Customers take their cup through an opening in a kiosk's white steel front. Design the coloured surround that marks it and keeps hands from catching on the sheet's edge; 240 a year.

From the centre of the opening: the hole in the 1.5 mm front sheet is 192 mm wide and 166 high, with 4 mm corner radii. A window begins 152 mm above, and the order console's hood 163 mm to one side. The surround sits on the outside of the sheet, which is flat there and powder-coated, and no screw may show.

A cup 90 mm across and a hand pass through. People knock it and pull at it with up to 100 N. It is wiped daily with a mild cleaner.

The surround has to mark the opening and survive being grabbed, with no visible fixing. A thick slab of coloured acrylic does both: the colour goes right through, so scratches don't show white steel.

It is laser-cut from 15 mm sheet, which needs no mould and leaves smooth edges. The inner cut-out is 190 × 164 mm with 3 mm corners, so the slab covers the steel's edge by 1 mm all round. With a cut-out as big as the sheet's hole, a slab glued on 0.5 mm out of place would leave 0.5 mm of that edge bare to a hand. A border of 23 mm round the sheet's hole makes the outside 238 × 212 mm, with 12 mm corners, and keeps it 46 mm below the window.

A laser leaves square edges sharp, so a router then gives the outer front edge and the front edge of the cut-out a 1 mm bevel. The cut-out's back edge, which a hand meets on its way out over the 1 mm step, gets only 0.3 mm. Glued on 0.5 mm out of place, the slab then still covers the steel by 1 − 0.3 − 0.5 = 0.2 mm; a 1 mm bevel there would bare it again.

It is bonded on. The border gives about 18,500 mm² of glue face, so a straight pull of 100 N is 100 / 18,500 = 0.005 MPa. Pulling at one edge peels harder, but the slab is too stiff to curl away from the bond.

The part in CadQuery (millimetres):

```python
"""Hatch frame. Origin on the floor, 656 below the opening's centre, in the plane of the sheet's outer face; z is up and the customer stands toward -y."""

import cadquery as cq

HATCH_Z = 656
HATCH_W = 192
HATCH_H = 166
HATCH_BORDER = 23
HATCH_FRAME_T = 15
HATCH_COVER = 1  # how far the slab reaches over the steel's edge
BEVEL = 1
BACK_BEVEL = 0.3  # small, so that a slab glued on 0.5 out of place still covers the steel


def hatch_opening(border=0, r=4):
    """A block as thick as the frame, larger than the opening by border all round."""
    return (
        cq.Workplane("XZ", origin=(0, 0, HATCH_Z))
        .rect(HATCH_W + 2 * border, HATCH_H + 2 * border)
        .extrude(HATCH_FRAME_T)
        .edges("|Y")
        .fillet(r)
    )


frame = hatch_opening(HATCH_BORDER, 12).cut(hatch_opening(-HATCH_COVER, 3))
frame = frame.faces("<Y").edges().chamfer(BEVEL)  # the front edges, outside and in the cut-out
frame = (
    frame.faces(">Y")
    .edges(
        cq.selectors.BoxSelector(
            (-HATCH_W / 2, -1, HATCH_Z - HATCH_H / 2),
            (HATCH_W / 2, 1, HATCH_Z + HATCH_H / 2),
        )
    )
    .chamfer(BACK_BEVEL)
)

result = frame
```
